Each folding propeller blade of a drone turns on a pin, which also holds the plastic hub down on the motor's bell. Heights count from the bell's top. The bell has an M3 x 0.5 thread to 3.9 mm depth, opened to 3.1 mm across for the first 0.55 mm. The hub has 4.95 mm holes in two lugs, from 0 to 1.5 mm and from 6.5 to 7.6 mm, and above them a recess 7.3 mm across. The blade's root between the lugs has a 5 mm bore, and pulls sideways with 215 N and up with 6.6 N. The blade must stay free to swing when the pin is tight. The pins meet rain, and 160,000 are used a year.

To be tight and still let the blade swing, the pin has to seat on metal and not squeeze the fork. I make it a shoulder screw: a 4.8 mm shoulder, 7.6 mm long, stands on the bell, and the head just meets the floor of the hub's recess. The blade keeps 0.2 mm of play on the shoulder.

The hub's holes leave 0.15 mm of play, so the blade's pull first tips the pin on the bell, with 215 x 4 = 860 N mm. The shoulder's seat, 2.1 mm in radius, then needs at least 860 / 2.1 = 410 N of tightening not to tip. The thread is M3, with a 2.68 mm neck that sits in the opened top of the hole and lets the shoulder seat flat.

The head is 7 mm across and 1.2 mm thick, with a 2 mm hexagon socket 2 mm deep. At 160,000 a year, cold heading and thread rolling beat turning, as they waste almost no metal. Stainless 304 heads well and does not rust. Thread lock secures it.

CAD program (FreeCAD, mm):

```python
"""Blade pin. A shoulder screw, M3, set with thread lock: the shoulder seats on the bell, the head holds the hub down, and the blade turns between."""

import math

import FreeCAD as App
import Part
from FreeCAD import Vector

EDGE = 0.3
PIVOT_D = 4.8
PIVOT_HEAD = 7
PIVOT_KEY = 2
PIVOT_GRIP, PIVOT_TOP, PIVOT_THREAD = 7.6, 8.8, (0.55, 3.9)  # z of the head; depth of the thread from and to


def turned(profile):
    """A solid of revolution about z from corners (radius, z)."""
    points = [Vector(r, 0, z) for r, z in profile]
    face = Part.Face(Part.makePolygon(points + points[:1]))
    return face.revolve(Vector(0, 0, 0), Vector(0, 0, 1), 360)


neck, tip = PIVOT_THREAD
pin = turned([(0, -tip), (1.2, -tip), (1.5, 0.3 - tip), (1.5, -neck - 0.1), (1.34, -neck), (1.34, 0), (PIVOT_D / 2 - EDGE, 0), (PIVOT_D / 2, 2 * EDGE), (PIVOT_D / 2, PIVOT_GRIP), (PIVOT_HEAD / 2, PIVOT_GRIP),
              (PIVOT_HEAD / 2, PIVOT_TOP - 0.2), (PIVOT_HEAD / 2 - 0.2, PIVOT_TOP), (0, PIVOT_TOP)])

corner = PIVOT_KEY / 2 / math.cos(math.pi / 6)
points = [Vector(corner * math.cos(i * math.pi / 3), corner * math.sin(i * math.pi / 3), PIVOT_TOP) for i in range(6)]
key = Part.Face(Part.makePolygon(points + points[:1])).extrude(Vector(0, 0, -PIVOT_KEY))

result = pin.cut(key)
Part.show(result)
```
